Pulled out by hand, this part locks a switch's winding drive at off for a padlock. From the handle's axis, seen from the front, it swings 14° clockwise on a 6 mm pin at (-36, -30), flat on a plate; the drive's 6 mm pin circles at radius 28, from 64° above to 64° below the left, must pass freely while the latch is in or nudged by 3.5°, and must be held at (-28, 0) once it is out, against 16.5 N m from the hand, with 2 mm of its length engaged. A disc 36 across turns about the axis. It takes 4 mm pegs for a switch at (-76, -12) and a return spring at (-62, 14), a welded finger on a 16 x 12 pad at (-38, 16.5), a padlock eye near (16, -53), and the push of a cone at (0, -22); the hand reaches it 50 to 65 below the axis. Yearly: 500.

A blocked hand pushes the pin with 16.5 / 0.028 = 590 N. On 6 x 2 mm of contact that is 49 MPa, so a flat plate of S355, 2.5 thick, holds it. Laser cutting gives all the curves; the holes for pivot and pegs are then reamed, and the plate is blackened after welding.

The window does the work. A curved slot 7 wide follows the drive pin's circle, cut once for the latch at rest and once for it nudged by 3.5°, so the pin runs freely in both. From its middle a second slot, 6.6 wide, curves about the latch's own pivot. When the pin stands at its mouth, that is at off, the latch can swing out, and the slot's sides then hold the pin.

That pin alone isn't enough. With it about 40° to 47° below the left, pin, pivot and axis lie nearly in line, so the curved slot runs along with the swing: at 43° the pin strays only 0.31 from its circle, and the slot leaves it 0.5. The latch would then swing its full 14° and could be padlocked with the drive wound. The disc doesn't prevent it, for it turns with the contacts, which stay at off until the drive is 53° on. So the latch has another slot, 6.6 wide and curved about the pivot, for a second 6 mm pin on the same circle, 25° above the first. Where the first pin fails, the second stops the latch within 5.5°; with the drive 25° to either side of off, where one pin meets the other's slot, its fellow does so within 6°. The slot along the circle reaches 89° above the left, for if it ended at 64° the nudged latch would catch the second pin by 0.3. The 5.5 of metal between the two short slots takes the hand's push within 3 of its root, which bends it to 590 x 3 / (2.5 x 5.5² / 6) = 140 MPa. The second pin's slot takes a quarter of the ground under the finger's pad, which is therefore welded along its left and upper edges only. A round opening of 37.6 clears the disc.

The drive's designer is asked for the second pin, which must reach as far into the latch as the first, and the designer of the plate beneath for a slot that lets it pass up to 89° above the left. Without the second pin the latch must not be fitted.

A rounded tongue, 32 wide, reaches down to 64.5 for the fingers and carries the eye at its right edge. A straight edge at -22.8 meets the cone.

CAD program (FreeCAD, mm):

```python
"""Latch, the handle's axis at the origin and its rear face on z = 0. Its window frees the drive's two pins while the latch is in, or nudged by the cone; unless the drive stands at off, the window stops the latch on one of them."""

import math
import FreeCAD as App
import Part
from FreeCAD import Vector

THROW = 60
TONGUE_W = 32
TONGUE_TIP = -64.5
TONGUE_SLOT = (9, 6)
TONGUE_SLOT_AT = (4, -56.5)
TONGUE_HOLE_AT = (7, -47)
WINDER_PIN_R = 28
DRIVE_PIN = 6
WINDER_STOP = THROW + 4
SECOND_PIN = 25  # degrees above the first, on the same circle
LATCH_T = 2.5
LATCH_PIVOT = (-36, -30)
LATCH_SWING = 14
LATCH_NUDGE = 3.5
LATCH_PIN = 6
GATE_R = 18
FEELER_AT = (0, -22)
LATCH_EDGE = FEELER_AT[1] - 0.8
LATCH_OUTLINE = [(TONGUE_W / 2, TONGUE_TIP, TONGUE_W / 2), (TONGUE_W / 2, LATCH_EDGE, 2), (-4.5, LATCH_EDGE, 1), (-4.5, -18, 1), (-14, -11.5, 4), (-24, -14), (-28, 0), (-24, 15), (-15, 27),
                 (-15, 37, 3), (-26, 37, 8), (-66, 19, 8), (-82, -15, 3), (-40, -37, 8), (-TONGUE_W / 2, -35, 3), (-TONGUE_W / 2, TONGUE_TIP, 9)]
LATCH_PEGS = [(-76, -12), (-62, 14)]
PEG = (4, 12)


def drill(d, z0, z1, places=((0, 0),)):
    return [Part.makeCylinder(d / 2, z1 - z0, Vector(x, y, z0)) for x, y in places]


def polar(r, angle):
    return Vector(r * math.cos(math.radians(angle)), r * math.sin(math.radians(angle)), 0)


def outline(points):
    """A face through corners (x, y) or (x, y, radius)."""
    corners = [Vector(p[0], p[1], 0) for p in points]
    bends = []
    for i, corner in enumerate(corners):
        if len(points[i]) == 2:
            bends.append((corner,))
            continue
        r = points[i][2]
        back = (corners[i - 1] - corner).normalize()
        ahead = (corners[(i + 1) % len(corners)] - corner).normalize()
        half = back.getAngle(ahead) / 2
        reach = r / math.tan(half)
        middle = corner + (back + ahead).normalize() * (r / math.sin(half) - r)
        bends.append((corner + back * reach, middle, corner + ahead * reach))
    edges = []
    for i, bend in enumerate(bends):
        edges.append(Part.LineSegment(bends[i - 1][-1], bend[0]).toShape())
        if len(bend) == 3:
            edges.append(Part.Arc(*bend).toShape())
    return Part.Face(Part.Wire(edges))


def pad(size, z0, z1, r, at=(0, 0)):
    """A rounded rectangle from z0 to z1."""
    x, y = size[0] / 2, size[1] / 2
    face = outline([(-x, -y, r), (x, -y, r), (x, y, r), (-x, y, r)])
    return face.translated(Vector(at[0], at[1], z0)).extrude(Vector(0, 0, z1 - z0))


def arc_slot(r, first, last, wide):
    middle = (first + last) / 2
    inner, outer = r - wide / 2, r + wide / 2
    turn = math.copysign(90, last - first)
    first_tip = polar(r, first) + polar(wide / 2, first - turn)
    last_tip = polar(r, last) + polar(wide / 2, last + turn)
    arcs = [
        Part.Arc(polar(outer, first), polar(outer, middle), polar(outer, last)),
        Part.Arc(polar(outer, last), last_tip, polar(inner, last)),
        Part.Arc(polar(inner, last), polar(inner, middle), polar(inner, first)),
        Part.Arc(polar(inner, first), first_tip, polar(outer, first)),
    ]
    return Part.Face(Part.Wire([arc.toShape() for arc in arcs]))


def latch_path(at, swing, wide):
    """The room that a point takes as it swings clockwise about the latch's pivot."""
    pivot = Vector(*LATCH_PIVOT, 0)
    arm = Vector(*at, 0) - pivot
    angle = math.degrees(math.atan2(arm.y, arm.x))
    return arc_slot(arm.Length, angle, angle - swing, wide).translated(pivot)


second = polar(WINDER_PIN_R, 180 - SECOND_PIN)
way = arc_slot(WINDER_PIN_R, 180 - WINDER_STOP - SECOND_PIN, 180 + WINDER_STOP, DRIVE_PIN + 1)
window = [way.rotated(Vector(*LATCH_PIVOT, 0), Vector(0, 0, 1), swing) for swing in (0, LATCH_NUDGE)]
for at in ((-WINDER_PIN_R, 0), (second.x, second.y)):  # both pins at off
    window.append(latch_path(at, -LATCH_SWING, DRIVE_PIN + 0.6))

latch = outline(LATCH_OUTLINE).extrude(Vector(0, 0, LATCH_T))
for face in window:
    latch = latch.cut(face.extrude(Vector(0, 0, LATCH_T)))
latch = latch.cut(Part.makeCylinder(GATE_R + 0.8, LATCH_T))
latch = latch.cut(pad(TONGUE_SLOT, 0, LATCH_T, 1, TONGUE_SLOT_AT))
latch = latch.cut(drill(3, 0, LATCH_T, [TONGUE_HOLE_AT]))
latch = latch.cut(drill(LATCH_PIN, 0, LATCH_T, [LATCH_PIVOT]))
latch = latch.cut(drill(PEG[0], 0, LATCH_T, LATCH_PEGS))

result = latch.removeSplitter()
Part.show(result)
```
